A spring balancer helps to hold up our robot's arm. It rocks on two trunnion pins, and your part carries those pins on the turret. We build 150 a year.

Datum: x forward from the trunnion axis, y from the balancer's middle, z up from the turret's deck. The trunnion axis is at z 133. Each pin has a 70 spigot, 54 long, and a 130 flange seated at y ±255, with six M10 on a 100 circle.

The deck has two rails: y -275 to -200, x -112 to 613; and y 200 to 290, x -112 to 153. M16 threads: y -255 at x -89, 153, 253, 363, 473; y 265 at x -89, 93, 129. Pins: 12 round at (418,-255), 10 diamond head at (0,273).

The balancer is 374 across, 401 over its trunnion bosses, and rocks 6 to 22° nose-down. It pulls forward with up to 49 kN. A motor stands at x 183 to 363 beyond y 239, and its leads need access. The arm leans back over your part: its underside comes down to z 404 over x 373. If it overruns its stop at full speed, it comes down to 319 there, and to 340 over x 350. The air is oily.

Each trunnion takes half of 49 kN, and the pull tips the part with 49 kN × 0.133 m = 6.5 kN·m. Two separate posts would each have to resist half of that alone. I join them over the balancer with a hood, so the whole is one arch.

That shape, with bosses and feet, suits a sand casting in ductile iron. It is cast upright, so the side walls can taper, from about 17 mm at the feet to 13 at the shoulders.

The trunnion bosses are about 140 across and run down to the feet. Under each seat a pocket 92 mm wide, cored from inside, keeps the iron to 25 to 28 mm. Their 70 H7 seats are bored right through, about 49 mm. The feet are 25 thick under the M16 heads. The wall beside the motor stops at x 149, where its foot ends, and from there its lower edge climbs from 100 to 240 mm above the deck. This leaves the leads open to reach.

The hood's front edge is bevelled by 34 mm to let the arm pass. With a bevel of 24 it would still reach z 341 at x 350, where an overrunning arm comes down to 340, so the two would touch. With 34 it reaches only 331 there, which leaves a gap of about 6 mm, measured square to the arm's sloping underside.

The part in build123d (millimetres):

```python
"""Yoke. The brief's datum lies here at x -273, y -165, z 640."""

import functools
import math
from collections import namedtuple
from build123d import *

TRUNNION, BALANCER_Y = (-273, 773), -165
STOCK = 3  # on cast faces that are machined
DRAFT = 1.5
LEAD_IN = 1
PITCH = {3: 0.5, 4: 0.7, 5: 0.8, 6: 1, 8: 1.25, 10: 1.5, 12: 1.75, 16: 2, 20: 2.5, 24: 3}
CLEARANCE = {3: 3.4, 4: 4.5, 5: 5.5, 6: 6.6, 8: 9, 10: 11, 12: 13.5, 16: 17.5, 20: 22}
COUNTERBORE = {4: 8, 5: 10, 6: 11, 8: 15, 10: 18, 12: 20, 16: 26, 20: 40}
TOOLING_HOLE = 7  # castings are screwed to the machine's table through these
AXES = {"x": Vector(1, 0, 0), "y": Vector(0, 1, 0), "z": Vector(0, 0, 1)}
CENTRE = (0, 0)


def polar(radius, angle, at=CENTRE):
    return (at[0] + radius * math.cos(math.radians(angle)), at[1] + radius * math.sin(math.radians(angle)))


def ring(radius, count, first=0, at=CENTRE):
    return [polar(radius, first + 360 * k / count, at) for k in range(count)]


def point(axis, s, spot=CENTRE):
    """s along the axis; spot holds the other two coordinates, in the order x, y, z."""
    u, v = spot
    return Vector({"x": (s, u, v), "y": (u, s, v), "z": (u, v, s)}[axis])


def along(axis, s=0, spot=CENTRE, way=1, turn=0):
    """The place of a piece whose own z lies along that axis."""
    return Plane(point(axis, s, spot), x_dir=point(axis, 0, (1, 0)), z_dir=AXES[axis] * way).location * Rot(0, 0, turn)


Cut = namedtuple("Cut", "kind axis size start end spots more", defaults=((CENTRE,), 0))


def face(axis, d, start, end, at=CENTRE, spigot=0):
    return Cut("face", axis, d, start, end, [at], spigot)


def seat(axis, d, start, end, at=CENTRE):
    """An H7 bore with a lead-in at its mouth."""
    return Cut("seat", axis, d, start, end, [at])


def flat(axis, low, high, start, end):
    return Cut("flat", axis, 10, start, end, [low, high])


def holes(axis, d, start, end, spots):
    return Cut("hole", axis, d, start, end, spots)


def reamed(axis, d, start, end, spots):
    return Cut("ream", axis, d, start, end, spots)


def taps(axis, size, start, end, spots, pitch=0):
    return Cut("tap", axis, size, start, end, spots, pitch or PITCH[size])


class Bolts(namedtuple("Bolts", "axis size length head joint spots")):
    """A set of cap screws, class 12.9, fitted with thread locker on degreased faces: their heads bear at head, and their thread begins at joint."""

    @property
    def way(self):
        return math.copysign(1, self.joint - self.head)

    @property
    def thread_end(self):
        return self.head + self.way * (self.length + 2 * PITCH[self.size])

    def at(self, centre):
        return self._replace(spots=[(u + centre[0], v + centre[1]) for u, v in self.spots])

    def turned(self, angle):
        return self._replace(spots=[polar(math.hypot(u, v), math.degrees(math.atan2(v, u)) + angle) for u, v in self.spots])

    def upright(self):
        """The same screws in a piece whose own z is their axis."""
        return self._replace(axis="z", spots=[(u, -v if self.axis == "y" else v) for u, v in self.spots])

    def through(self, past=0):
        return holes(self.axis, CLEARANCE[self.size], self.head, self.joint + self.way * past, self.spots)

    def spot_faced(self, depth=STOCK):
        return Cut("spot", self.axis, COUNTERBORE[self.size], self.head - self.way * depth, self.head, self.spots)

    def tapped(self, end=None):
        return taps(self.axis, self.size, self.joint, self.thread_end if end is None else end, self.spots)

    def threaded(self):
        """The holes of a bought part."""
        return Cut("spot", self.axis, self.size, self.joint, self.thread_end, self.spots)

    def places(self, frame):
        return [frame * along(self.axis, self.head, spot, -self.way) for spot in self.spots]

    def threads(self):
        return [{"male": False, "d": self.size, "pitch": PITCH[self.size], "from": tuple(point(self.axis, self.joint, s)), "to": tuple(point(self.axis, self.thread_end, s))} for s in self.spots]


DIAMOND_STEP = 2


class Dowels(namedtuple("Dowels", "axis d length joint spots play")):
    """ISO 2338 pins, half in each of two pieces. The last is a stepped diamond pin, whose head is under size by the play: its hole may lie twice that nearer or further."""

    def reamed(self, way, depth=None):
        return reamed(self.axis, self.d, self.joint, self.joint + way * (depth or self.length / 2 + 1), self.spots)

    def entered(self, way, through=None):
        """The holes of the piece that slides on."""
        span = through or (self.joint, self.joint + way * (self.length / 2 + 1))
        return [reamed(self.axis, d, *span, spots) for d, spots in ((self.d, self.spots[:-1]), (self.d - DIAMOND_STEP, self.spots[-1:])) if spots]

    def places(self, frame):
        return [frame * along(self.axis, self.joint - self.length / 2, spot) for spot in self.spots[:-1]]

    def diamond_place(self, frame, way):
        """Its head points that way, and is relieved toward the round pin or, if there is none, the pilot."""
        at, datum = (point(self.axis, self.joint, spot) for spot in (self.spots[-1], self.spots[0] if self.spots[1:] else CENTRE))
        return frame * Plane(at, x_dir=at - datum, z_dir=AXES[self.axis] * way).location


DECK = 640
TROUGH = (-365, 35)  # the balancer swings between these
NEAR_RAIL = -440
FAR_RAIL = 125
POST_FRONT = -120
YOKE_BOLTS = Bolts("z", 16, 50, 665, DECK, [(x, -420) for x in (-362, -120, -20, 90, 200)] + [(x, 100) for x in (-362, -180, -144)])
YOKE_DOWELS = Dowels("z", 12, 30, DECK, [(145, -420), (-273, 108)], 0.1)
YOKE_HALF, YOKE_WALL, YOKE_BOSS_R, YOKE_BOSS_OUT = 224, 17, 70, 255
YOKE_ROWS = [(-355, 1030, 212), (-275, 1040, 212), (-195, 1046, 210), (-120, 1036, 195), (-45, 1004, 150), (30, 986, 115), (100, 975, 100)]
YOKE_RAKE = [(-400, 700), (-345, 790), (-190, 915), (-130, 1080), (-400, 1080)]  # the hood leans forward
YOKE_NOTCH = [(-124, 600), (-124, 740), (104, 880), (140, 880), (140, 600)]  # in the far wall, over motor S
YOKE_FEET = [((-383, NEAR_RAIL), (250, TROUGH[0] - 4)), ((-383, TROUGH[1] + 4), (POST_FRONT - 4, FAR_RAIL))]
YOKE_GUSSET = [(-273, 660, 20), (-10, 660, 12), (-240, 790, 40)]
YOKE_LIP = [(62, -1), (78, 7), (100, 7)]  # round the front arch: x, and how far it stands out
YOKE_BEVEL = 34  # on the hood's front edge, which so clears the arm by about 6 if it overruns its stop
TRUNNION_BOLTS = [Bolts("y", 10, 30, BALANCER_Y + way * (YOKE_BOSS_OUT + 10), BALANCER_Y + way * YOKE_BOSS_OUT, ring(50, 6, 0, TRUNNION)) for way in (-1, 1)]
YOKE_CUTS = [
    *[flat("z", (low[0] - 12, low[1] - 12), (high[0] + 12, high[1] + 12), DECK - STOCK, DECK) for low, high in YOKE_FEET],
    *[cut for b in TRUNNION_BOLTS for cut in (face("y", 2 * YOKE_BOSS_R + 8, b.joint - b.way * STOCK, b.joint, TRUNNION), seat("y", 70, b.joint, b.joint + b.way * 54, TRUNNION), b.tapped())],
    YOKE_BOLTS.spot_faced(), YOKE_BOLTS.through(), *YOKE_DOWELS.entered(1),
    Cut("tooling", "z", TOOLING_HOLE, YOKE_BOLTS.head + STOCK, DECK - STOCK, YOKE_DOWELS.spots),
]


def belt(axis, s, circles, inset=0.0):
    """An outline of tangents round circles (u, v, radius), counterclockwise; a negative radius is a hollow."""
    rounds = [((u, v), r - inset) for u, v, r in circles]
    normals = [math.degrees(math.atan2(b[1] - a[1], b[0] - a[0]) - math.acos((ra - rb) / math.dist(a, b))) for (a, ra), (b, rb) in zip(rounds, rounds[1:] + rounds[:1])]
    edges = []
    for k, (at, r) in enumerate(rounds):
        come, go, (next_at, next_r) = normals[k - 1], normals[k], rounds[(k + 1) % len(rounds)]
        sweep = (go - come) % 360 - (360 if r < 0 else 0)
        edges.append(Edge.make_three_point_arc(*(point(axis, s, polar(r, come + sweep * f, at)) for f in (0, 0.5, 1))))
        edges.append(Edge.make_line(point(axis, s, polar(r, go, at)), point(axis, s, polar(next_r, go, next_at))))
    return Wire(edges)


def corners(low, high, r):
    return [(low[0] + r, low[1] + r, r), (high[0] - r, low[1] + r, r), (high[0] - r, high[1] - r, r), (low[0] + r, high[1] - r, r)]


def pad(axis, circles, start, end, edge=0, draft=DRAFT):
    """An outline drawn from start to end with draft, and rounded there."""
    inset = min(abs(end - start) * math.tan(math.radians(draft)), min(r for *_, r in circles if r > 0) - edge - 1)
    if inset > 0:
        body = Solid.make_loft([belt(axis, start, circles), belt(axis, end, circles, inset)], ruled=True)
    else:
        body = Solid.extrude(Face(belt(axis, start, circles)), AXES[axis] * (end - start))
    return body.fillet(edge, [e for e in body.edges() if all(abs((e @ f).dot(AXES[axis]) - end) < 1e-3 for f in (0, 0.5, 1))]) if edge else body


def prism(axis, points, start, end):
    return Solid.extrude(Face(Wire.make_polygon([point(axis, start, p) for p in points])), AXES[axis] * (end - start))


def half_section(points):
    """A face in the plane xz through (radius, z), or (radius, z, fillet)."""
    outline = Face(Wire.make_polygon([(p[0], 0, p[1]) for p in points]))
    for r, z, radius in (p for p in points if len(p) == 3):
        outline = outline.fillet_2d(radius, [min(outline.vertices(), key=lambda v: (Vector(v) - Vector(r, 0, z)).length)])
    return outline


def spun(axis, points, at=CENTRE):
    return Solid.revolve(half_section(points), 360, Axis.Z).moved(along(axis, 0, at))


def rod(axis, d, start, end, at=CENTRE):
    return spun(axis, [(0, start), (d / 2, start), (d / 2, end), (0, end)], at)


def drilled_past(cut):
    """How much deeper than its thread or reamed length a blind hole is drilled."""
    return {"tap": 3 * cut.more, "ream": 0.6}.get(cut.kind, 0)


def cutters(cut):
    """What one machined feature takes away."""
    way, r = math.copysign(1, cut.end - cut.start), cut.size / 2
    start, end = cut.start, cut.end
    if cut.kind == "flat":
        return [pad(cut.axis, corners(*cut.spots, cut.size), start - way, end, draft=0)]
    if cut.kind == "shoulder":
        return [pad(cut.axis, [(u, v, island + cut.size) for u, v, island in cut.spots], start - way, end, draft=0).cut(pad(cut.axis, cut.spots, start - 2 * way, end + way, draft=0))]
    if cut.kind == "face" and cut.more:
        inner = cut.more / 2
        outline = [(inner - LEAD_IN, start - way), (r, start - way), (r, end), (inner, end), (inner, start + way * LEAD_IN), (inner - LEAD_IN, start)]
    elif cut.kind in ("seat", "lead"):
        floor = [(r, end), (0, end)] if cut.kind == "seat" else [(0, start + way * LEAD_IN)]
        outline = [(0, start - way), (r + LEAD_IN, start - way), (r + LEAD_IN, start), (r, start + way * LEAD_IN), *floor]
    elif cut.kind in ("tap", "ream", "blind"):
        core, deep = r - cut.more / 2, end + way * drilled_past(cut)
        outline = [(0, start - way), (r, start - way), *([(r, end), (core, end)] if cut.more else []), (core, deep), (0, deep + way * 0.6 * core)]
    elif cut.kind in ("back", "groove"):
        outline = [(cut.more / 2, start), (r, start), (r, end), (cut.more / 2, end)]
    else:
        end += way * (cut.kind in ("hole", "tooling"))
        outline = [(0, start - way), (r, start - way), (r, end), (0, end)]
    return [spun(cut.axis, outline, spot) for spot in cut.spots]


def machine(*cuts):
    """Takes the features out of the piece that is being built: faces and seats first, then all the holes."""
    milled = ("flat", "shoulder", "face", "seat", "lead", "back", "groove")
    for cut in (c for c in cuts if c.kind in milled):
        add(cutters(cut), mode=Mode.SUBTRACT)
    for kinds in (("spot",), ("hole", "tap", "ream", "tooling"), ("blind",)):
        if tools := [tool for c in cuts if c.kind in kinds for tool in cutters(c)]:
            add(tools, mode=Mode.SUBTRACT)


def arch(x, top, r, wall, bottom):
    """A section of the yoke, so far inside its skin."""
    half, lean, r = YOKE_HALF - wall, 2 if wall == YOKE_WALL else 6, r - wall
    left, right = (BALANCER_Y - half + lean + r, top - wall - r), (BALANCER_Y + half - lean - r, top - wall - r)
    on = lambda at, angle: point("x", x, polar(r, angle, at))
    feet = point("x", x, (BALANCER_Y - half, bottom)), point("x", x, (BALANCER_Y + half, bottom))
    return Wire([Edge.make_line(*feet), Edge.make_line(feet[1], on(right, 0)), Edge.make_three_point_arc(on(right, 0), on(right, 45), on(right, 90)), Edge.make_line(on(right, 90), on(left, 90)),
                 Edge.make_three_point_arc(on(left, 90), on(left, 135), on(left, 180)), Edge.make_line(on(left, 180), feet[0])])


def hood(wall, past, bottom):
    rows = [(YOKE_ROWS[0][0] - past, *YOKE_ROWS[0][1:]), *YOKE_ROWS[1:-1], (YOKE_ROWS[-1][0] + past, *YOKE_ROWS[-1][1:])]
    return Solid.make_loft([arch(*row, wall, bottom) for row in rows])


@functools.cache
def yoke_skin():
    with BuildPart() as skin:
        add(hood(0, 0, DECK - STOCK))
        add(Solid.make_loft([arch(x, *YOKE_ROWS[-1][1:], -out, DECK - STOCK) for x, out in YOKE_LIP], ruled=True))
        add(prism("y", YOKE_RAKE, BALANCER_Y - 2 * YOKE_HALF, BALANCER_Y + 2 * YOKE_HALF), mode=Mode.SUBTRACT)
        for low, high in YOKE_FEET:
            add(pad("z", corners(low, high, 12), DECK - STOCK, YOKE_BOLTS.head + STOCK, edge=4))
        x, z = TRUNNION
        for way in (-1, 1):
            inner = BALANCER_Y + way * (YOKE_HALF - 10)
            add(pad("y", [(x - YOKE_BOSS_R + 3, DECK + 6, 5), (x + YOKE_BOSS_R - 3, DECK + 6, 5), (x, z, YOKE_BOSS_R - 1)], inner, BALANCER_Y + way * (YOKE_BOSS_OUT + STOCK), draft=0))
        add(pad("y", YOKE_GUSSET, BALANCER_Y - YOKE_HALF + 10, -403, edge=6, draft=0))
        x, top = YOKE_LIP[-1][0], YOKE_ROWS[-1][1] + YOKE_LIP[-1][1]
        add(prism("y", [(x - 2 * YOKE_BEVEL, top + YOKE_BEVEL), (x + YOKE_BEVEL, top - 2 * YOKE_BEVEL), (x + YOKE_BEVEL, top + YOKE_BEVEL)], BALANCER_Y - YOKE_HALF, BALANCER_Y + YOKE_HALF), mode=Mode.SUBTRACT)
    return skin.part


@functools.cache
def yoke_core():
    with BuildPart() as core:
        add(hood(YOKE_WALL, 40, DECK - 50))
        add(prism("y", YOKE_NOTCH, BALANCER_Y + YOKE_HALF - 3 * YOKE_WALL, BALANCER_Y + YOKE_HALF + YOKE_WALL))
        x, z = TRUNNION
        add(pad("y", corners((x - 46, DECK - 20), (x + 46, z - 52), 12), BALANCER_Y - YOKE_HALF - 6, BALANCER_Y + YOKE_HALF + 6, draft=0))
        add(rod("y", 64, BALANCER_Y - YOKE_BOSS_OUT - STOCK, BALANCER_Y + YOKE_BOSS_OUT + STOCK, TRUNNION))
    return core.part


with BuildPart() as yoke:
    add(yoke_skin())
    add(yoke_core(), mode=Mode.SUBTRACT)
    machine(*YOKE_CUTS)

result = yoke.part
```
